Please design the driven rotor of a two-rotor Roots vacuum pump, 400 a year. Both share one lobe profile, lie 135 mm apart and counter-rotate at 2,890 rpm without touching. Each bore is 204 mm wide and 340 mm long; together they must sweep at least 11.4 litres a turn.

From the bore's middle toward the gears, a sleeve, thrower and locating ball bearing, all 45 mm in bore, reach 232.2 mm. A spacer follows to 248 mm, then the gear, 38 mm in bore, to 288 mm. The other end slides in a 45 mm bore roller bearing, ending at 224.7 mm. M12 end screws clamp both stacks.

The gear is turned on its shaft to time the lobes, then locked. The rotor reaches 140 °C, the housing 80 °C. Tolerances take 0.18 mm at the tips. Gas loads the lobes with 0.4 kN; the motor peaks at 57 N·m.

Heat sets the sizes here, not strength. At 57 N·m the gear seat's relief, 37.4 mm thick, sees 16 × 57 / (π × 0.0374³) = 5.5 MPa.

I estimate that the hot rotor outgrows its housing by about 0.9 mm per metre. That is 0.09 mm at the tips; with 0.18 mm for tolerances, they get 0.28 mm cold and measure 203.44 mm across. Over the length it is 0.3 mm. The lobes are 339.3 mm long, which leaves 0.2 mm at the fixed end and 0.5 mm at the free one.

The waist is the path of the other rotor's lobe, with 0.42 mm between them.

I cast lobes and shaft in one piece of ductile iron, so no joint between them can slip. The profile is then cut and the seats ground. Two 50 mm holes through the lobes save about 9.5 kg.

The gear's seat has no keyway, because the gear must turn for timing.

The model, in FreeCAD:

```python
"""Driven rotor."""

import FreeCAD as App
import Part
from FreeCAD import Vector
from math import cos, pi, radians, sin, sqrt

CENTRES = 135
ROTOR_X = CENTRES / 2
HOUSING_HALF = 170
BORE_R = 102
LOBE_GAP, TIP_GAP = 0.42, 0.28
ROLLING_TIP_R = BORE_R - TIP_GAP + LOBE_GAP / 2   # of lobes that would touch
LOBE_X = (ROLLING_TIP_R ** 2 - ROTOR_X ** 2) / (2 * (ROLLING_TIP_R - ROTOR_X * cos(pi / 4)))
END_GAP_GEAR, END_GAP_DRIVE = 0.2, 0.5
LOBE_CORE_D, LOBE_CORE_X = 50, 61
JOURNAL_D, JOURNAL_AT, STUB_D = 45, 245, 38
GROUND_JOURNAL_D = JOURNAL_D + 0.01   # the middle of k6: the bearings are pressed on
GROUND_STUB_D = STUB_D - 0.02         # within g6: the gear slides on
RELIEF, RELIEF_W, RELIEF_R = 0.3, 3, 0.8   # grinding reliefs after DIN 509 E
SHAFT_THREAD_L, CENTRE_HOLE_D = 28, 15
LOBE_ZS = (END_GAP_GEAR - HOUSING_HALF, HOUSING_HALF - END_GAP_DRIVE)
SHOULDER_D = 54
BEARING_AT = 202
ROLLER_BEARING_W = 23
GEAR_AT = 248
GEAR_W = 32
GEAR_HUB = 8
GEAR_END_AT = GEAR_AT + GEAR_W + GEAR_HUB
DRAW = 1.5
ROLLER_END_AT = BEARING_AT + ROLLER_BEARING_W
DRIVEN_ENDS = (DRAW - GEAR_END_AT, ROLLER_END_AT - DRAW)
PITCH = {3: 0.5, 5: 0.8, 6: 1, 8: 1.25, 12: 1.75, 16: 2}
TAP_DRILL = {5: 4.2, 6: 5, 8: 6.8, 12: 10.2, 16: 14}


def polar(r, angle):
    return Vector(r * cos(radians(angle)), r * sin(radians(angle)), 0)


def flipped(shape):
    return shape.rotated(Vector(0, 0, 0), Vector(1, 0, 0), 180)


def revolved(edges):
    """A round piece from half its section, drawn on the XZ plane."""
    return Part.Face(Part.Wire(edges)).revolve(Vector(0, 0, 0), Vector(0, 0, 1), 360)


def tapped(d, depth):
    """A blind tapped hole, drilled three pitches deeper than its thread."""
    drill = TAP_DRILL[d]
    bottom = -depth - 3 * PITCH[d]
    points = [(0, 0), (d / 2, 0), (d / 2, -depth), (drill / 2, -depth),
              (drill / 2, bottom), (0, bottom - 0.3 * drill), (0, 0)]
    return revolved(Part.makePolygon([Vector(x, 0, z) for x, z in points]).Edges)


def lobe_profile(gap=LOBE_GAP):
    """Two circular lobes, and between them the waist that the other rotor's lobe rolls out."""
    waist = []
    for turn in range(-45, 46, 3):
        other = polar(CENTRES, 90 + turn) - polar(LOBE_X, 90 + 2 * turn)
        towards = (polar(ROTOR_X, 90 + turn) - other).normalize()
        waist.append(other + towards * (ROLLING_TIP_R - LOBE_X + gap / 2))
    edges = []
    for side in (1, -1):
        spline = Part.BSplineCurve()
        spline.interpolate([p * side for p in waist])
        tip = Vector(-side * (ROLLING_TIP_R - gap / 2), 0, 0)
        edges.append(spline.toShape())
        edges.append(Part.Arc(waist[-1] * side, tip, waist[0] * -side).toShape())
    return Part.Face(Part.Wire(edges))


def shaft_end(shoulder, end):
    """A shaft from the rotor's middle outward: the core, the journal and, if it is long enough, the stub."""
    seats = [(GROUND_JOURNAL_D, shoulder, min(end, JOURNAL_AT))]
    if end > JOURNAL_AT:
        seats.append((GROUND_STUB_D, JOURNAL_AT, end))
    edges = []
    points = [Vector(0, 0, 0), Vector(SHOULDER_D / 2, 0, 0), Vector(SHOULDER_D / 2, 0, shoulder)]
    for d, start, stop in seats:
        r = d / 2
        root = r - RELIEF
        mid = RELIEF_R * (1 - sqrt(0.5))
        arc_start = Vector(root + RELIEF_R, 0, start)
        arc_end = Vector(root, 0, start + RELIEF_R)
        edges += Part.makePolygon([*points, arc_start]).Edges
        edges.append(Part.Arc(arc_start, Vector(root + mid, 0, start + mid), arc_end).toShape())
        points = [arc_end, Vector(root, 0, start + RELIEF_W - 1), Vector(r, 0, start + RELIEF_W),
                  Vector(r, 0, stop - 1), Vector(r - 1, 0, stop)]
    edges += Part.makePolygon([*points, Vector(0, 0, end), Vector(0, 0, 0)]).Edges
    return revolved(edges)


def rotor(back, front):
    """A rotor cast with its shaft; z = 0 is the bore's middle, and +z points away from the gears, to the roller bearing."""
    lobes = lobe_profile().extrude(Vector(0, 0, LOBE_ZS[1] - LOBE_ZS[0]))
    lobes = lobes.translated(Vector(0, 0, LOBE_ZS[0]))
    for x in (-LOBE_CORE_X, LOBE_CORE_X):
        lobes = lobes.cut(Part.makeCylinder(LOBE_CORE_D / 2, 2 * HOUSING_HALF, Vector(x, 0, -HOUSING_HALF)))
    part = lobes.fuse(shaft_end(LOBE_ZS[1], front))
    part = part.fuse(flipped(shaft_end(-LOBE_ZS[0], -back))).removeSplitter()
    # threaded centre holes
    thread = tapped(12, SHAFT_THREAD_L)
    cone = Part.makeCone(CENTRE_HOLE_D / 2, 0, CENTRE_HOLE_D / 2, Vector(0, 0, 0), Vector(0, 0, -1))
    for tool in (thread, cone):
        part = part.cut(tool.translated(Vector(0, 0, front)))
        part = part.cut(flipped(tool).translated(Vector(0, 0, back)))
    return part


result = rotor(*DRIVEN_ENDS)
Part.show(result)
```
